This is the left wing of a clockwork bird whose body is 38 mm wide. It lies on the flank and flaps outward about twice a second. Datum: x forward, y left from the middle plane, z up from the floor.

- Hinge: a 1.0 mm pin along x at y 11.9, z 44.3, inside the body, between cheeks 10.3 mm apart centred on x 0.4.
- The body has two slots to reach the pin, 4.2 × 1.6 mm, at x −3.1 and 3.9, z about 45.
- A spring leaf lifts the wing from inside at x −1.2, y 19.5, z 40.7. Its own weight must close it.
- Swing: 20°.
- A winding key 4.5 mm across stands out along y at x 9.0, z 36.6, and may stay in while the wing flaps.
- Keep within x −32 to 16 and z 22 to 48.
- Colour: brown. 20,000 a year.

A wing that closes by weight needs a free hinge and a shape that stays true when thin. I draw it from 0.25 mm DC01 sheet into a dome, which stiffens it, and paint it brown. The outline is about 43 × 21 mm.

**Hinge.** Two tabs 3 mm wide run on from the upper edge, through the slots, and curl 270° round the pin. They are part of the same blank, so there is no joint to fail. The curl is 1.1 mm inside on the 1.0 mm pin. Across both tabs the hinge measures 10 mm, which leaves 0.15 mm at each cheek.

**Closing.** The wing weighs about 1.4 g, and when it is shut its middle lies some 6.6 mm outboard of the pin. That gives 0.014 × 6.6 ≈ 0.09 N mm, so the hinge must stay free of paint build-up.

**Key.** A slot 5.2 mm wide clears the 4.5 mm key. It runs 3.2 mm downward from the key's axis, because the wing rises past the key as it opens.

The model, in FreeCAD:

```python
"""Left wing. X and z are the brief's, but y 0 lies 10.3 mm left of the bird's middle plane.
The right wing is drawn first, toward -Y, and mirrored."""

import math
import FreeCAD as App
import Part
from FreeCAD import Vector


def polar(centre, radius, angle):
    return centre[0] + radius * math.cos(math.radians(angle)), centre[1] + radius * math.sin(math.radians(angle))


WING_TIN = 0.25
FLOAT = 0.1  # running play
WING_PLANE = 10.3
WING = [
    (-29.4, 31.0, -29.4, 27.2, 5.4, 0), (-24.5, 34.0, -24.5, 24.4, 7.3, 0), (-18, 39.3, -18, 21.9, 8.4, 0), (-10, 44.3, -10, 20.8, 10.5, 0),
    (-2, 46.1, -2, 20.7, 11.5, 0), (5, 46.5, 5, 21.8, 10.9, 0), (11, 45.6, 11, 24.2, 9.0, 0), (16, 43.1, 16, 27.5, 5.8, 0),
]
WING_EDGE = [
    (-28.8, 29.0), (-28.0, 30.3), (-24.5, 32.4), (-20.5, 35.0), (-16.6, 38.3), (-12.5, 41.7), (-5.5, 44.7), (2, 45.4), (9.3, 43.9), (13.2, 39.8),
    (13.8, 33.8), (10.6, 28.7), (5.1, 25.7), (-4.7, 24.6), (-12, 24.5), (-18.5, 25.0), (-24.5, 26.5), (-28.0, 27.8),
]
WING_SLOT, WING_SLOT_DROP = 5.2, 3.2  # lets the left wing flap round the key
MODULE = 0.3
MAIN_TEETH = 48
SECOND_TEETH = 39
SECOND_LEAVES = 16
CRANK_LEAVES = 13
SECOND_WAY = 40
ARBOR_WAY = 90
CRANK = (3, 22)
SECOND = polar(CRANK, MODULE * (SECOND_TEETH + CRANK_LEAVES) / 2, SECOND_WAY)
ARBOR = polar(SECOND, MODULE * (MAIN_TEETH + SECOND_LEAVES) / 2, ARBOR_WAY)
HINGE_X = 0.4
HINGE_Y = 11.9
HINGE_Z = 44.3
HINGE_PIN_D = 1.0
HINGE_TAB = 3
HINGE_SPREAD = 3.5
HINGE_CURL = 270
HINGE_TABS = [(HINGE_X - HINGE_SPREAD, 14.9, 45.05), (HINGE_X + HINGE_SPREAD, 15.5, 45.2)]  # x, y of its root, z of its slot


def fair(rows):
    """The row at any place u between the given rows, on a natural cubic spline."""
    bends = [[0.0] * len(rows[0]) for _ in rows]
    for _ in range(30):
        for k in range(1, len(rows) - 1):
            bends[k] = [(6 * (a - 2 * b + c) - p - q) / 4 for a, b, c, p, q in zip(*rows[k - 1:k + 2], bends[k - 1], bends[k + 1])]

    def row(u):
        k = min(max(int(u), 0), len(rows) - 2)
        t, s = u - k, 1 - u + k
        return [s * a + t * b + ((s**3 - s) * p + (t**3 - t) * q) / 6 for a, b, p, q in zip(rows[k], rows[k + 1], bends[k], bends[k + 1])]

    return row


def skin(row, u, v, depth=0.0):
    """The point at angle v round oval u (0 on the back, over -Y to the belly), at a depth under the surface."""
    x0, z0, x1, z1, half, square = row(u)
    along = (1 + math.cos(v) * (1 + square * math.sin(v) ** 2)) / 2
    point = Vector(x1 + (x0 - x1) * along, -half * math.sin(v) * (1 + square * math.cos(v) ** 2), z1 + (z0 - z1) * along)
    return point - normal(row, u, v) * depth if depth else point


def normal(row, u, v, step=1e-3):
    return (skin(row, u, v + step) - skin(row, u, v - step)).cross(skin(row, u + step, v) - skin(row, u - step, v)).normalize()


def stations(rows):
    return [k / 3 for k in range(3 * len(rows) - 2)]


def arch(row, u, depth=0.0, count=16):
    """The half oval at u, from back to belly."""
    step = math.pi / count
    first, last = [(skin(row, u, v + 0.01, depth) - skin(row, u, v - 0.01, depth)) * (step / 0.02) for v in (0, math.pi)]
    curve = Part.BSplineCurve()
    curve.interpolate(
        Points=[skin(row, u, k * step, depth) for k in range(count + 1)],
        Parameters=[float(k) for k in range(count + 1)],
        InitialTangent=first,
        FinalTangent=last,
    )
    return curve.toShape()


def drawn(rows, thick):
    """The two sides of a sheet of one thickness, drawn to the -Y half of the ovals."""
    row = fair(rows)
    wires = []
    for u in stations(rows):
        a, b = arch(row, u), arch(row, u, thick)
        belly = Part.makeLine(a.Vertexes[-1].Point, b.Vertexes[-1].Point)
        back = Part.makeLine(b.Vertexes[0].Point, a.Vertexes[0].Point)
        wires.append(Part.Wire([a, belly, b, back]))
    loft = Part.makeLoft(wires, False, False, False, 8)
    return sorted(loft.Faces, key=lambda f: f.Area)[-2:]


def wing_outline():
    curve = Part.BSplineCurve()
    curve.interpolate([Vector(x, 0, z) for x, z in WING_EDGE], PeriodicFlag=True)
    return Part.Face(Part.Wire([curve.toShape()]))


KNUCKLE = (HINGE_PIN_D + FLOAT) / 2


def wing_skin():
    """The domed sheet, cut back to the roots of its hinge tabs."""
    block = wing_outline().extrude(Vector(0, -15, 0))
    pieces, _ = block.generalFuse(drawn(WING, WING_TIN))
    # the sheet is the thin piece between the two sides
    wing = min(pieces.Solids, key=lambda s: abs(s.Volume))
    for x, root, slot in HINGE_TABS:
        corner = Vector(x - HINGE_TAB / 2, WING_PLANE - root, HINGE_Z - HINGE_TAB / 2)
        wing = wing.cut(Part.makeBox(HINGE_TAB, root, HINGE_TAB, corner))
    return wing


def hinge_tab(sheet, x, root, curled):
    """Runs on from the dome to the top of the pin, and is curled round it."""
    pin = Vector(x, WING_PLANE - HINGE_Y, HINGE_Z)
    start = [f for f in sheet.Faces
             if isinstance(f.Surface, Part.Plane) and abs(f.CenterOfMass.y - (WING_PLANE - root)) < 1e-4][0]
    corner = pin + Vector(-HINGE_TAB / 2, 0, KNUCKLE + WING_TIN)
    end = Part.makePlane(HINGE_TAB, WING_TIN, corner, Vector(0, 1, 0), Vector(1, 0, 0))
    if curled:
        knuckle = end.revolve(pin, Vector(-1, 0, 0), HINGE_CURL)
    else:
        knuckle = end.extrude(Vector(0, math.radians(HINGE_CURL) * (KNUCKLE + WING_TIN / 2), 0))
    return Part.makeLoft([start.OuterWire, end.OuterWire], True, True).fuse(knuckle)


def make_right_wing(curled=True):
    sheet = wing_skin()
    tabs = [hinge_tab(sheet, x, root, curled) for x, root, slot in HINGE_TABS]
    return sheet.fuse(tabs).removeSplitter()


def wing_slot():
    x, top = ARBOR
    bottom = top - WING_SLOT_DROP
    r = WING_SLOT / 2
    a, b = Vector(x + r, 0, top), Vector(x - r, 0, top)
    c, d = Vector(x - r, 0, bottom), Vector(x + r, 0, bottom)
    outline = Part.Wire([
        Part.Arc(a, Vector(x, 0, top + r), b).toShape(),
        Part.makeLine(b, c),
        Part.Arc(c, Vector(x, 0, bottom - r), d).toShape(),
        Part.makeLine(d, a),
    ])
    return Part.Face(outline).extrude(Vector(0, 15, 0))


curled = True

wing = make_right_wing(curled).mirror(Vector(0, 0, 0), Vector(0, 1, 0))
result = wing.cut(wing_slot())
Part.show(result)
```
